- Closes the underside of a survey drone's body and holds what looks down. Datum: the body's flat underside (z 0), centreline, y aft.
- Opening to close: 92 mm wide, y -90 to 100. Body bosses for 2.2 mm screws at x ±49.5, y -66, -38, 28 and 84. Leg piers stand in its edges at y ±18 to ±27, and between them it widens to 104 mm.
- Two cameras (11 mm barrels, x ±28) and a ranger (two 9 mm barrels, 12 apart) near y 106. A payload hangs ahead of them, back to y 82, with a lead behind it to y 92 at z -146. Both must stay out of their view.
- Two 12 mm lamps at (±24, 54); two 12 mm sockets at (±37, -74).
- Two payload bosses, 9.4 across, come down at (±25.5, -94).
- A power board above needs cooling air.
- Rain, sun and landing dust. 3,000 a year.

This is a thin lid with many openings and one deep pocket, which suits a two-part mould closing at the rim. Glass-filled nylon keeps a 2 mm skin stiff between its eight screws.

A lip 2.5 mm high drops into the opening with 0.4 mm of play and centres the cover. It stops at the leg piers and at the sensor pod. The pod, 74 mm wide, stands about 10 mm below the skin and faces 8° aft, which turns the cameras away from the payload. Their bores are drafted by the tilt as well, so that they draw straight. The tilt clears only a narrow view: the payload's lead, 14 mm ahead of the cameras and 135 mm below them, lies 6° + 8° = 14° ahead of their axis. So the sensors' designer is asked for lenses and a ranger that see no more than 26° across, corner to corner: their view then ends 13° ahead of the axis and passes the lead by 1°. A wider one would take in the lead, and the ranger could take that for the ground. More tilt is no cure: the bores widen with it, and at 16° the ranger's two would have only 0.25 mm between them.

Twenty-two slots of 2.5 x 32 mm let air in from below, where rain does not fall. They weaken the skin, so a 3 mm high rib crosses it between the two rows. Nothing keeps landing dust out of the slots: a mesh fine enough to do so would clog and starve the power board above of air. So the board's designer is asked for an acrylic coating, 0.03 to 0.13 mm thick, on both faces, with the plugs' contacts masked. Damp dust then can't bridge the board's tracks, and what settles is brushed off when the cover is down. Notches of 10 mm, open at the front edge, let the payload's bosses through untouched: the cover carries none of that load.

The model, in FreeCAD:

```python
"""Belly cover. The body's underside, z 0 in the brief, lies at z 252 here; x and y are the brief's."""

import math
import FreeCAD as App
import Part
from FreeCAD import Vector

X = Vector(1, 0, 0)
Z = Vector(0, 0, 1)
SIDES = (1, -1)
CLEAR = {2: 2.4, 2.2: 2.6, 2.5: 2.9, 2.9: 3.4, 3: 3.4, 4: 4.5}  # clearance holes
DRAFT = 1
RIB_FILLET = 0.4
BRACKET_W = 55
BELLY_Z = 252
SHELL = 2
HATCH = (46, -90, 100)
CHIN_AT, CHIN_TILT, CHIN_W = (106, 241), 8, 74  # the downward sensors lie behind the payload and look a little aft
MOUNT_FOOT = 241
PLATE = 4
HANGER = (25.5, -94)
DAMPER_PLATE_Z = MOUNT_FOOT - PLATE


def outline(points):
    """A wire through (u, v) corners; (u, v, r) rounds that corner."""
    corners = [Vector(p[0], p[1], 0) for p in points]
    ends, arcs = [], []
    for i, p in enumerate(points):
        corner, r = corners[i], p[2] if len(p) > 2 else 0
        if not r:
            ends.append((corner, corner))
            arcs.append(None)
            continue
        a = (corners[i - 1] - corner).normalize()
        b = (corners[(i + 1) % len(corners)] - corner).normalize()
        half = a.getAngle(b) / 2
        middle = (a + b).normalize()
        start, end = corner + a * (r / math.tan(half)), corner + b * (r / math.tan(half))
        ends.append((start, end))
        arcs.append(Part.Arc(start, corner + middle * (r / math.sin(half) - r), end).toShape())
    edges = []
    for i, arc in enumerate(arcs):
        if arc:
            edges.append(arc)
        edges.append(Part.LineSegment(ends[i][1], ends[(i + 1) % len(ends)][0]).toShape())
    return Part.Wire(edges)


def oblong(u0, u1, v0, v1, r=0):
    return [(u0, v0, r), (u1, v0, r), (u1, v1, r), (u0, v1, r)]


def centred(size, r=2):
    return oblong(-size[0] / 2, size[0] / 2, -size[1] / 2, size[1] / 2, r)


def both_sides(half):
    return [*half, *[(-p[0], *p[1:]) for p in reversed(half)]]


def block(x0, x1, y0, y1, z0, z1):
    return Part.makeBox(x1 - x0, y1 - y0, z1 - z0, Vector(x0, y0, z0))


def lofted(sections):
    """A solid through (z, corners) sections."""
    return Part.makeLoft([outline(points).translated(Z * z) for z, points in sections], True, True)


def slope(depth, angle=DRAFT):
    return abs(depth) * math.tan(math.radians(angle))


def level(edges, z):
    """The edges that lie at this height."""
    return [e for e in edges if all(
        abs(e.valueAt(e.FirstParameter + u * (e.LastParameter - e.FirstParameter)).z - z) < 0.001 for u in (0, 0.5, 1))]


def tapered(u0, u1, v0, v1, corner, start, end, angle=DRAFT, r=0):
    """A drafted block. It has its size at start, and narrows by the angle toward end, where r rounds its edge."""
    d = slope(end - start, angle)
    body = lofted(sorted([(start, oblong(u0, u1, v0, v1, corner)),
                          (end, oblong(u0 + d, u1 - d, v0 + d, v1 - d, corner - d))], key=lambda section: section[0]))
    return body.makeFillet(r, level(body.Edges, end)) if r else body


def holes(seats, d, start, end):
    """A cylinder at each seat, from start to end above it."""
    return [Part.makeCylinder(d / 2, end - start, seat + Z * start) for seat in seats]


def cones(seats, d, depth, way=Z, angle=DRAFT):
    """A drafted bore at each seat: d across at the seat, and wider by the angle along its way."""
    return [Part.makeCone(d / 2, d / 2 + slope(depth, angle), depth, seat, way) for seat in seats]


def at_z(points, z):
    return [Vector(x, y, z) for x, y in points]


BELLY_SEATS = at_z([(s * 49.5, y) for s in SIDES for y in (-66, -38, 28, 84)], BELLY_Z - SHELL)
HANGER_SEATS = at_z([(s * HANGER[0], HANGER[1]) for s in SIDES], DAMPER_PLATE_Z)
SENSOR_NECK, EYE_BARREL, RANGER_BARREL, RANGER_PITCH, LAMP_D = 4, 11, 9, 12, 12
CHIN = App.Placement(Vector(0, *CHIN_AT), App.Rotation(X, CHIN_TILT))
BELLY_EYES = [CHIN.multVec(Vector(s * 28, 0, 0)) for s in SIDES]
BELLY_RANGER = [CHIN.multVec(Vector(s * RANGER_PITCH / 2, 0, 0)) for s in SIDES]
BELLY_LAMPS = at_z([(s * 24, 54) for s in SIDES], BELLY_Z - SHELL - 2)
PAYLOAD_PORTS = at_z([(s * 37, -74) for s in SIDES], BELLY_Z - SHELL)  # supply and data


def chin(wall, floor):
    """The pod of the downward sensors, or what lies this far inside it."""
    y, half = CHIN_AT[0], CHIN_W / 2 + 0.6 - wall
    place = CHIN * App.Placement(Z * floor, App.Rotation())
    bottom = outline(centred((CHIN_W - 2 * wall, 20 - 2 * wall), 3 - wall)).transformed(place.toMatrix())
    top = outline(oblong(-half, half, y - 22 + wall, y + 10.5 - wall, 4 - wall)).translated(Z * BELLY_Z)
    pod = Part.makeLoft([bottom, top], True, True)
    if wall:
        pod = pod.makeFillet(wall / 4, min(pod.Faces, key=lambda f: f.CenterOfMass.z).Edges)
    return pod


def make_belly_cover():
    (half, front, rear), low = HATCH, BELLY_Z - SHELL
    cover = lofted([(z, oblong(inset - half - 7.5, half + 7.5 - inset, front - 6 + inset, rear + 6 - inset, 12 - inset))
                    for z, inset in ((low, 1), (BELLY_Z - 1, slope(1, 2 * DRAFT)), (BELLY_Z, 0))])
    lip = tapered(0.4 - half, half - 0.4, front + 0.4, rear - 0.4, 8, BELLY_Z, BELLY_Z + 2.5, angle=10 * DRAFT)
    cover = cover.fuse(lip).removeSplitter()
    cover = cover.makeFillet(RIB_FILLET, [e for e in level(cover.Edges, BELLY_Z)
                                          if abs(e.CenterOfMass.x) < half and front < e.CenterOfMass.y < rear])
    cover = cover.cut(tapered(2.2 - half, half - 2.2, front + 2.2, rear - 2.2, 6.5, BELLY_Z + 3, BELLY_Z, r=2 * RIB_FILLET))
    cover = cover.cut(block(-half, half, -BRACKET_W / 2, BRACKET_W / 2, BELLY_Z, BELLY_Z + 3))  # the lip stops at the piers and at the chin
    cover = cover.cut(block(-CHIN_W / 2, CHIN_W / 2, rear - 4, rear, BELLY_Z, BELLY_Z + 3)).removeSplitter()

    cover = cover.fuse(chin(0, 0)).removeSplitter()
    cover = cover.makeFillet(2 * RIB_FILLET, [e for e in level(cover.Edges, low)
                                              if abs(e.CenterOfMass.x) < CHIN_W / 2 + 1 and e.CenterOfMass.y > CHIN_AT[0] - 22])
    cover = cover.cut(chin(SHELL, SENSOR_NECK))
    inward = CHIN.Rotation.multVec(Z)
    for seats, d in ((BELLY_EYES, EYE_BARREL), (BELLY_RANGER, RANGER_BARREL)):
        cover = cover.cut(cones(seats, d + 0.3, SENSOR_NECK, inward, CHIN_TILT + DRAFT))

    pads = [Part.Face(outline(centred((18, 18))).translated(seat)).extrude(Z * SENSOR_NECK) for seat in BELLY_LAMPS]
    cover = cover.fuse(pads).removeSplitter()
    cover = cover.cut(cones(BELLY_LAMPS, LAMP_D + 0.3, SENSOR_NECK))

    rib = outline(both_sides([(1.5, BELLY_Z - 1), (1.5, BELLY_Z), (0.7, BELLY_Z, RIB_FILLET), (0.6, BELLY_Z + 3)]))
    upright = App.Placement(Vector(1.5 - half, -15, 0), App.Rotation(Vector(1, 1, 1), 120))  # u along y, v along z
    rib = Part.Face(rib.transformed(upright.toMatrix())).extrude(X * (2 * half - 3))
    cover = cover.fuse(rib).removeSplitter()

    cover = cover.cut(holes(HANGER_SEATS, 10, 0, 18))
    inlets = [block(7 * i - 1.25, 7 * i + 1.25, y - 16, y + 16, BELLY_Z - 2.5, BELLY_Z + 2.5)
              for y in (16, -44) for i in range(-5, 6)]
    cover = cover.cut(inlets)  # air inlets, open to dust: the power board above needs a coating
    cover = cover.cut(holes(PAYLOAD_PORTS, 12.3, 0, 3))
    cover = cover.cut(holes(BELLY_SEATS, CLEAR[2.2], 0, 3))
    return cover.removeSplitter()


result = make_belly_cover()
Part.show(result)
```
